A pool robot's brush roller is a PVC tube in a rubbery sleeve. At its inner end the roller turns on a fixed acetal pin; this part closes that end and is the bearing.

All in mm, from the tube's end face:
- Tube: 50 outside, bored to 44.5 for a depth of 13, with a chamfer of 0.5 x 45° at the bore's mouth.
- The sleeve, stretched on the tube, is about 54.5 across without its blades and ends flush with the tube. It must not creep off.
- The pin enters 18 deep. It is 12 across at its root, 4 outside the tube, and 11.5 at its tip.
- The pin's support has a face 3.3 outside the tube, which the roller must not rub.
- 56 rpm, both ways; 35 N across the pin when the brush jams.
- The tube must flood as the robot sinks and drain when it is lifted.
- 40,000 a year.

One moulding can close the tube, hold the sleeve and run on the pin. ABS is chosen because solvent cement joins it to PVC, which needs no screws in a thin tube.

A spigot 12 mm long and 44.42 mm across enters the tube's bore, with 0.08 mm left for cement. The 58 mm flange stands over the sleeve's end and keeps it from creeping. At 2.6 mm thick it leaves 0.7 mm to the support's face.

The bearing is a boss 23 mm long. Its bore is 12.3 mm at the mouth and narrows by 0.6° a side, like the pin, so the play stays near 0.3 mm along the whole engagement. A chamfer helps to find the pin. In a jam the pressure is 35/(12 x 20) = 0.15 N/mm², so plain ABS on wet acetal is enough.

Four 6 mm holes in the end wall let water in and out of the tube.

The model, in CadQuery:

```python
"""Idle plug."""

import math
import cadquery as cq

DRAFT = 0.6  # degrees, on hidden walls
PLAY = 0.3
PLUG_D = 58
PLUG_T = 2.6
PLUG_LONG = 12
PLUG_SEAT = (44.5, 13)
STUB_D = 12
STUB_LONG = 22


def slope(degrees):
    return math.tan(math.radians(degrees))


def peg(d, z0, z1, draft):
    """A round boss or hole along z, from z0, where it is d across, to z1, toward which it widens by draft."""
    high = abs(z1 - z0)
    cone = cq.Solid.makeCone(d / 2, d / 2 + high * slope(draft), high, cq.Vector(0, 0, z0), cq.Vector(0, 0, z1 - z0))
    return cq.Workplane(obj=cone)


def plug_shell():
    """Flange and spigot, with four holes that flood the tube; z = 0 on the flange's outer face and runs into the tube, whose end face lies at z = PLUG_T."""
    r = PLUG_SEAT[0] / 2 - 0.04
    holes = cq.Workplane("XY").polarArray(r - 7, 45, 360, 4).circle(3).extrude(PLUG_T + 1)
    return (
        cq.Workplane("XZ")
        .polyline([(0, 0), (PLUG_D / 2, 0), (PLUG_D / 2, PLUG_T), (r, PLUG_T), (r - 0.11, PLUG_T + PLUG_LONG - 0.8),
                   (r - 0.7, PLUG_T + PLUG_LONG), (r - 2.2, PLUG_T + PLUG_LONG), (r - 2.4, PLUG_T), (0, PLUG_T)])
        .close()
        .revolve(360, (0, 0), (0, 1))
        # spigot's root, inside and outside
        .edges(cq.selectors.RadiusNthSelector(0)).fillet(1.2)
        .edges(cq.selectors.RadiusNthSelector(-2)).fillet(0.6)
        .cut(holes)
    )


plug = (
    plug_shell()
    .union(peg(STUB_D + 4.6, STUB_LONG + 1, 1, DRAFT))
    .cut(peg(STUB_D + PLAY, 0, STUB_LONG + 1, -DRAFT))
    .cut(peg(STUB_D + 1.5, 0, 0.7, -45))
)

result = plug
```
